- Leads chamber gas to a port at the cabinet's front, where users check it with a meter.
- Datum: the floor of the chamber's water basin, at the tube's hole (6.5 mm).
- The basin is 69 mm deep and may be filled to any height below its rim. No water may run into the tube.
- The port's axis lies 85 mm below the datum, straight ahead of the hole. Its barb ends 112 mm in front of the hole.
- A silicone hose, 6 mm bore, joins tube and barb. Its rear end lies 45 mm in front of the hole, and a 6 mm wide clip needs room on it.
- Below the basin the tube passes an 11 mm wide slot in the insulation.
- Humid gas at 37 °C; 180 °C when sterilising.
- The joint at the basin must hold water.
- Yearly need: 1,000.

The inlet has to stay above the water, so the tube stands 74 mm above the basin's floor, 5 mm higher than the rim. A full basin spills onto the chamber floor before it reaches the tube.

I use 6.35 x 0.9 mm 304 tube, which stands the heat and humidity and can be welded watertight to the basin. It fits the 6.5 mm hole and stretches the 6 mm hose slightly, so the hose grips before it is clipped.

One bend makes the shape: 159 mm down, then 65 mm forward. Its centreline radius is 25 mm, about four diameters, which suits a simple bender. The bend leaves 40 mm of straight tube, of which the hose covers 20 mm. The welded chamber is electropolished with the tube in place.

The model, in OpenSCAD:

```openscad
// Sample tube. The origin is the centre of its upper end, 74 mm above the
// datum (the basin's floor); z points up and the port lies toward -y.

$fn = 192;

SAMPLE = [93, 28];
AXIS = 482;
CH = 600;
BASIN_D = 69;
BASIN_FLOOR = -CH / 2 - BASIN_D;
TUBE_D = 6.35;
TUBE_WALL = 0.9;
TUBE_R = 25;
TUBE_Y = 150;
TUBE_END = 85;
SAMPLE_DROP = AXIS + BASIN_FLOOR - SAMPLE[1];
STANDPIPE = 74;
d = TUBE_D;
drop = SAMPLE_DROP + STANDPIPE;
eps = 0.01;

// Solid rod along the tube's path, lengthened by extra at both ends
module rod(r, extra = 0) {
    // standpipe
    translate([0, 0, -drop + TUBE_R - eps])
        cylinder(r = r, h = drop - TUBE_R + eps + extra);

    // bend
    translate([0, -TUBE_R, -drop + TUBE_R])
        rotate([0, 90, 0])
            rotate_extrude(angle = 90)
                translate([TUBE_R, 0])
                    circle(r = r);

    // level run
    translate([0, -TUBE_R + eps, -drop])
        rotate([90, 0, 0])
            cylinder(r = r, h = TUBE_Y - TUBE_END - TUBE_R + eps + extra);
}

difference() {
    rod(d / 2);
    rod(d / 2 - TUBE_WALL, extra = 1);
}
```
